- Turns a hand crank's rotation into the lift of a 12 kg head; it must carry this weight for years with little oil.
- Datum: the screw's axis; z = 0 at the carriage's underside, up positive.
- Screw: steel, Tr16 x 2, upright, turned by hand a few times a day.
- Carriage: a bore 26.5 across and 25 deep from below, with M4 threads at 18.5 mm on either side of the axis, 10 deep.
- Around the axis below the carriage there are 24.5 mm free in front and 25 behind.
- At the bottom of the stroke this part meets the foot plate and ends the travel.
- The screw's line can differ slightly from the bore's.
- 300 a year, workshop air.

The weight should rest on metal, not hang on screws. So the flange lies under the carriage and pushes it up, and two M4 screws only hold it there. The flange is 48 mm across, which clears the front by 0.5 mm, and 8 mm thick, so the screw heads sink 0.5 mm below the face that meets the foot.

The body is 26 mm across and 24 long. It has 0.25 mm all round in its bore, so the nut can settle in line with the screw before it is tightened.

The thread runs the full 32 mm, 16 turns. With 1 mm of flank depth the pressure is 118 / (16 x π x 15) = 0.16 MPa, so wear is slow. Phosphor bronze runs well on steel with little oil. The nut is turned from bar, tapped, drilled and counterbored, then tumbled.

The model, in FreeCAD:

```python
"""Lift nut."""

import FreeCAD as App
import Part
from FreeCAD import Vector

SIDES = (-1, 1)
CLEAR = {3: 3.4, 4: 4.5, 5: 5.5, 6: 6.6}
LIFT_D = 16
LIFT_NUT_D, LIFT_NUT_L, LIFT_FLANGE_D, LIFT_FLANGE_T = 26, 24, 48, 8
LIFT_NUT_HOLES = [(s * 18.5, 0) for s in SIDES]


def counterbored(shape, places, d):
    """For socket cap screws, whose heads end 0.5 under the face."""
    cutters = []
    for x, y in places:
        base = Vector(x, y, -LIFT_FLANGE_T)
        cutters.append(Part.makeCylinder(CLEAR[d] / 2, LIFT_FLANGE_T + LIFT_NUT_L, base))
        cutters.append(Part.makeCylinder(d, d + 0.5, base))
    return shape.cut(cutters)


barrel = Part.makeCylinder(LIFT_NUT_D / 2, LIFT_NUT_L - 1)
chamfer = Part.makeCone(LIFT_NUT_D / 2, LIFT_NUT_D / 2 - 1, 1, Vector(0, 0, LIFT_NUT_L - 1))
flange = Part.makeCylinder(LIFT_FLANGE_D / 2, LIFT_FLANGE_T, Vector(0, 0, -LIFT_FLANGE_T))
bore = Part.makeCylinder(LIFT_D / 2, LIFT_FLANGE_T + LIFT_NUT_L, Vector(0, 0, -LIFT_FLANGE_T))

nut = barrel.multiFuse([chamfer, flange]).removeSplitter().cut(bore)
nut = counterbored(nut, LIFT_NUT_HOLES, 4)

result = nut.removeSplitter()
Part.show(result)
```
